If the vehicle rolls over, this guard must keep its weight off the driver's head. Datum: midway between two foot plates' top faces, which are level.

- The feet's centres are 300 mm either side; each plate is 100 mm square.
- The driver's helmet may reach 800 mm up, and lies about 230 mm behind the feet.
- Two braces, 31.75 mm across, come from behind and meet the guard's top 195 mm either side of the middle, with their axes 844 mm up. They steady it fore and aft.
- An instrument boom passes over the top; stay below 940 mm.

The laden vehicle weighs 17 kN; take that as a load down on the middle of the top. The driver climbs in from the side, so leave the sides open. One a year.

A single bent tube has no weld at its corners, where a roll-over bends it hardest. It is S355, 44.45 mm across with a 4.76 mm wall.

Both legs rise straight for about 96 mm, then lean back so that the top bar lies 230 mm behind the feet, over the helmet. The top's axis is 844 mm up. That leaves 822 mm under the tube and puts its upper side at 866 mm, clear of the boom. All bends have a radius of 89 mm, twice the diameter, so one die serves.

The tube's plastic moment is 355 x (44.45³ - 34.93³) / 6 = 2.67 kN m. A load on the middle of the 600 mm top collapses it at 8 x 2.67 / 0.6 = 36 kN, twice the 17 kN.

Sideways the two legs alone give way at 4 x 2.67 / 0.844 = 12.7 kN. That is the price of open sides.

The part in OpenSCAD (millimetres):

```openscad
// Hoop.

$fn = 192;
eps = 0.01;

T13 = 12.7;
T16 = 15.88;
RAIL_BOX = [50.8, 152.4, 5, 8];  // w, h, wall, r
HOOP_TUBE = [44.45, 4.76];       // d, wall
RAIL_Z0 = 710;
RAIL_Z1 = RAIL_Z0 + RAIL_BOX[1];
HOOP_X = -215;
HOOP_Y = 300;
HOOP_Z = 1735;
HOOP_TOP_X = 15;
HOOP_BEND = 89;
HOOP_KNEE = 110;
HOOP_FOOT_Z = RAIL_Z1 + T16 + T13;

// The leg above the knee leans towards +x
run = HOOP_TOP_X - HOOP_X;
rise = HOOP_Z - HOOP_FOOT_Z - HOOP_KNEE;
lean = atan2(run, rise);
leg = norm([run, rise]);
knee_setback = HOOP_BEND * tan(lean / 2);

// Round bar bent about z, from angle a0 on through angle a
module bend(d, a0, a) {
    rotate([0, 0, a0])
        rotate_extrude(angle = a)
            translate([HOOP_BEND, 0])
                circle(d = d);
}

// Half of the hoop as a solid bar, from z = -foot to the middle of the top
module half_hoop(d, foot) {
    translate([0, -HOOP_Y, 0]) {
        translate([0, 0, -foot])
            cylinder(d = d, h = HOOP_KNEE - knee_setback + foot + eps);

        // knee
        translate([HOOP_BEND, 0, HOOP_KNEE - knee_setback])
            rotate([90, 0, 0])
                bend(d, 180 - lean, lean);

        translate([0, 0, HOOP_KNEE])
            rotate([0, lean, 0]) {
                translate([0, 0, knee_setback - eps])
                    cylinder(d = d, h = leg - knee_setback - HOOP_BEND + 2 * eps);

                // top corner
                translate([0, HOOP_BEND, leg - HOOP_BEND])
                    rotate([90, 0, 90])
                        bend(d, 90, 90);

                translate([0, HOOP_BEND - eps, leg])
                    rotate([-90, 0, 0])
                        cylinder(d = d, h = HOOP_Y - HOOP_BEND + 2 * eps);
            }
    }
}

module hoop_bar(d, foot = 0) {
    half_hoop(d, foot);
    mirror([0, 1, 0])
        half_hoop(d, foot);
}

difference() {
    hoop_bar(HOOP_TUBE[0]);
    hoop_bar(HOOP_TUBE[0] - 2 * HOOP_TUBE[1], foot = 1);
}
```
